The outer end of a belt module's pulley housing is open, and dust and fingers can get in. This cover closes it, and a fitter takes it off to thread a new belt. Datum: the pulley's height, on the middle of the end face.

- The end face is flat, 60 mm wide, from 37 mm below to 34 mm above. Its top corners are bevelled by 3 mm.
- Openings to close: two belt passages, 28 × 7 mm, 21.8 mm above and below; three 9.5 mm screw pockets, one 11 mm below on the middle and two 8 mm above at ±12 mm.
- M4 threads, 7.2 mm deep, at ±24 mm, 29 mm below and 20.5 mm above.
- No working load, only knocks. It is the visible end of the machine.
- 3,000 needed yearly.

Nothing here needs a machined fit, so the part should come from its tool ready to coat. I make it a die casting in A380, parted on its flat back, with the four screw holes cored. They taper from 5.0 to 4.4 mm, which an M4 screw passes without drilling.

The outline follows the end face, bevels included, with 3° of draft. The rim is 8 mm high for stiffness against knocks, and the field inside it drops to a 4 mm floor. Round recesses at the screws reach the same floor, so an M4 × 10 screw has 6 mm of thread and stops short of the 7.2 mm depth.

The top edge slopes back. A raised diamond, 1.2 mm high, with a shallow badge recess, dresses the face. Tumbling and black paint finish it.

The model, in build123d:

```python
"""End cover."""

import math
from build123d import *

CLEAR = {3: 3.4, 4: 4.5, 5: 5.5, 6: 6.6}  # ISO 273 medium
SIDES = (-1, 1)
UP, DOWN = (Align.CENTER, Align.CENTER, Align.MIN), (Align.CENTER, Align.CENTER, Align.MAX)


def ring(r, count, z, first=0):
    turns = [math.radians(first + k * 360 / count) for k in range(count)]
    return [(r * math.cos(a), r * math.sin(a), z) for a in turns]


RAIL_W = 60
AXIS_Z = 37
BLOCK_TOP = 34
BLOCK_BEVEL = 3
COVER_T, COVER_FLOOR, COVER_DRAFT, COVER_BROW, COVER_SCALLOP = 8, 4, 3, (4.5, 2), 4.1
COVER_FIELD, COVER_MIDDLE, DIAMOND, DIAMOND_H = (46, 60), -3.5, (19, 23), 1.2
DIAMOND_TAILS, TAIL_W, TAIL_H, BADGE = (7, 3.5), 2.2, 0.8, (25, 8, 0.5)  # each edge of the diamond runs on past one corner
COVER_SCREWS = [(s * 24, z) for z in (-29, 20.5) for s in SIDES]


def outline(corners, plane=Plane.XY):
    """A face through corners (x, y), or (x, y, radius) where they are rounded."""
    spots, bends = [Vector(c[0], c[1]) for c in corners], []
    for k, (here, corner) in enumerate(zip(spots, corners)):
        if len(corner) == 2:
            bends.append((here,))
            continue
        back, on = (spots[k - 1] - here).normalized(), (spots[(k + 1) % len(spots)] - here).normalized()
        half, r = math.acos(back.dot(on)) / 2, corner[2]
        reach = r / math.tan(half)
        bends.append((here + back * reach, here + (back + on).normalized() * (r / math.sin(half) - r), here + on * reach))
    edges = []
    for k, bend in enumerate(bends):
        edges.append(Edge.make_line(bends[k - 1][-1], bend[0]))
        if len(bend) == 3:
            edges.append(Edge.make_three_point_arc(*bend))
    with BuildSketch(plane) as face:
        add(Face(Wire(edges)))
    return face.sketch


def left_and_right(half):
    return half + [(-c[0], *c[1:]) for c in reversed(half) if c[0]]


half, bevel, (brow, brow_from) = RAIL_W / 2, BLOCK_BEVEL, COVER_BROW
with BuildPart() as cover:
    rim = outline(left_and_right([(half, -AXIS_Z, 1.5), (half, BLOCK_TOP - bevel, 2), (half - bevel, BLOCK_TOP, 2)]))
    extrude(rim, COVER_T, taper=COVER_DRAFT)
    chamfer(cover.edges().group_by(Axis.Z)[-1], 0.4)
    slope = outline([(BLOCK_TOP, brow_from), (BLOCK_TOP, COVER_T), (BLOCK_TOP - brow, COVER_T)], Plane.YZ)
    extrude(slope, half, both=True, mode=Mode.SUBTRACT)
    with BuildPart(mode=Mode.SUBTRACT) as field:
        with BuildSketch(Plane((0, COVER_MIDDLE, COVER_T))):
            RectangleRounded(*COVER_FIELD, 3)
        extrude(amount=COVER_FLOOR - COVER_T, taper=12)
        fillet(field.edges().group_by(Axis.Z)[0], 0.6)
    with Locations(*[(x, y, COVER_T) for x, y in COVER_SCREWS]):
        Cone(COVER_SCALLOP - 0.35, COVER_SCALLOP, COVER_T - COVER_FLOOR, align=DOWN, mode=Mode.SUBTRACT)
    diamond = outline(left_and_right([(0, -DIAMOND[1]), (DIAMOND[0], 0), (0, DIAMOND[1])]), Plane((0, COVER_MIDDLE, COVER_FLOOR)))
    extrude(diamond, DIAMOND_H, taper=35)
    corners = [Vector(c * (DIAMOND[0] - 1.6), s * (DIAMOND[1] - 1.9)) for c, s, _ in ring(1, 4, 0)]
    with BuildSketch(Plane((0, COVER_MIDDLE, COVER_FLOOR))):
        for corner, before, run in zip(corners, corners[1:] + corners[:1], DIAMOND_TAILS[::-1] * 2):
            tail = (corner - before).normalized() * run
            SlotCenterPoint(corner + tail / 2, corner + tail, TAIL_W)
    extrude(amount=TAIL_H, taper=35)
    with BuildSketch(Plane((0, COVER_MIDDLE, COVER_FLOOR + DIAMOND_H))):
        SlotOverall(*BADGE[:2])
    extrude(amount=-BADGE[2], taper=35, mode=Mode.SUBTRACT)
    with Locations(*COVER_SCREWS):
        Cone(CLEAR[4] / 2 - 0.05, CLEAR[4] / 2 + 0.25, COVER_FLOOR, align=UP, mode=Mode.SUBTRACT)

result = cover.part
```
